We need a door for the rear of an outdoor robot's battery box. It keeps stones and splashes off a sealed battery, which has its own fixings, so the door carries no load.

The opening leans 30° from upright, its top further out. Measure from the side plates' lower corner on the centre line, up the slope.
- Side plates: each 10 mm thick, centred 95 mm either side, with M4 threads 19.6 and 65.8 mm up.
- Deck: its underside crosses at 94.7 mm.
- Vent filters just behind the top edge are pulled out downwards, so the door may be 3 mm thick at most.
- Floor pan: it ends 1.5 mm short of the lower corner, and the box drains through that gap. Keep it open.

It is opened outdoors at every battery change. 100 a year.

The door only has to cover and drain, so it is a flat plate without bends. It is cut by laser from 2 mm stainless 304 and polished: mud and wet can't rust it, and there is no paint to chip at each battery change. Two millimetres also stays inside the 3 mm that the filters leave.

It is 200 mm wide, flush with the outer faces of the side plates. It reaches from 1 mm below the lower corner to 94.1 mm up, which leaves 0.5 mm to the deck. The lower edge passes the floor pan without touching it, so water still runs out between them.

Four 4.5 mm holes take M4 screws into the side plates' edges. The corners have a 2 mm radius, for the hands that lift it off.

The model, in CadQuery:

```python
"""Battery door."""

from math import cos, radians
import cadquery as cq

CLEARANCE = {3: 3.4, 4: 4.5, 5: 5.5, 6: 6.6, 8: 9.0}


def both_x(points):
    return [(s * x, y) for x, y in points for s in ((1, -1) if x else (1,))]


BELLY_Z = 131
BOX_Y = 100
BOX_LEAN = 30
PAN_T = 2
SIDE_T = 10
DECK_Z = 215
SIDE_Z = BELLY_Z + PAN_T
SIDE_Y = BOX_Y - SIDE_T / 2
PAN_SCREWS_Z = (150, 190)
DOOR_SCREWS = both_x([(SIDE_Y, (z - SIDE_Z) / cos(radians(BOX_LEAN))) for z in PAN_SCREWS_Z])

PAN_END_L = (DECK_Z - 0.5 - SIDE_Z) / cos(radians(BOX_LEAN))  # along the inside of a leaning end

result = (
    cq.Workplane("XY", origin=(0, -1, 0))
    .box(2 * BOX_Y, PAN_END_L + 1, PAN_T, centered=(True, False, False))
    .edges("|Z")
    .fillet(2)
    .faces(">Z")
    .workplane(origin=(0, 0, 0))
    .pushPoints(DOOR_SCREWS)
    .hole(CLEARANCE[4])
)
```
